Each side of a walking toy has a rod that carries motion from a crank in front to the rocker of the rear leg. Depths count outward from the crank disc's outer face.

- Crank pin: 4 mm, PA6, circling at 2 mm radius, 80 rpm, either way.
- Rocker pin: 3.2 mm, PA6, 42.5 mm from the crank pin.
- The front leg's plate passes outside the rod at depth 1.75 mm, up to 6.1 mm from the crank pin.
- The rocker's tail is at depth 2.95 mm. A rib behind the rod is at -0.15 mm.
- The rocker's hub, 3.3 mm in radius, lies 7 mm from the rocker pin's centre.
- The front leg's fixed guide stands below the crank at the rod's own depth, its top 5.4 mm under the crank's axis.
- 43 N push and pull, when a child forces the leg.
- Needed: 400,000 a year, greased once, no service.

Push is the worst case for a thin rod this long, so buckling sets the section. Moulded acetal of 4.4 × 2.6 mm from pin to pin would give π² × 2,700 × 6.44 / 42.5² = 95 N. The thinner end at the crank makes the rod about 18% more flexible, which leaves 95 / 1.18 = 80 N, nearly twice the 43 N. Acetal also runs well on the PA6 pins, so plain bores with 0.2 mm of play serve as bearings.

At the crank the leg's plate leaves too little depth, so the rod is 1.4 mm thick there. It stays thin for 6.5 mm and ramps to full thickness at 9.5 mm. The weakest section is beside the crank pin's hole, with 43 / (2.2 × 1.4) = 14 MPa; acetal bears that.

Both eyes have 3.2 mm radius, which clears the rocker's hub by 0.5 mm and, with the crank pin at its lowest, the front leg's guide by 5.4 - 2 - 3.2 = 0.2 mm. Radii of 2 mm blend them into the rod. The inner face is flat from end to end, so the mould parts there and needs no slides.

The model, in build123d:

```python
"""Side link. x runs from the crank pin to the rocker pin, z outward; the crank disc's outer face, from which depths count, is at z = 12.4."""

from build123d import *

CRANK_PIN_D = 4
PIN_D = 3.2
EYE_R = 3.2
RUNNING = 0.2
LINK_L = 42.5
LINK_W, LINK_EYE_T, LINK_RAMP = 4.4, 1.4, (6.5, 9.5)  # the link is thin only near the crank, where it passes behind the front leg's plate; it buckles at nearly twice its 43 N
LINK_Y = (12.55, 15.15)
FLAT = Plane.XY
ACROSS = Plane.XZ

with BuildPart() as link:
    with BuildSketch(FLAT.offset(LINK_Y[0])) as outline:
        Rectangle(LINK_L, LINK_W, align=(Align.MIN, Align.CENTER))
        with Locations((0, 0), (LINK_L, 0)):
            Circle(EYE_R)
        fillet(outline.vertices().filter_by(lambda v: abs(abs(v.Y) - LINK_W / 2) < 0.01), 2)
        Circle((CRANK_PIN_D + RUNNING) / 2, mode=Mode.SUBTRACT)
        with Locations((LINK_L, 0)):
            Circle((PIN_D + RUNNING) / 2, mode=Mode.SUBTRACT)
    extrude(amount=LINK_Y[1] - LINK_Y[0])
    with BuildSketch(ACROSS):
        thin = LINK_Y[0] + LINK_EYE_T
        Polygon((-EYE_R - 1, thin), (LINK_RAMP[0], thin), (LINK_RAMP[1], LINK_Y[1]), (-EYE_R - 1, LINK_Y[1]), align=None)
    extrude(amount=LINK_W, both=True, mode=Mode.SUBTRACT)

result = link.part
```
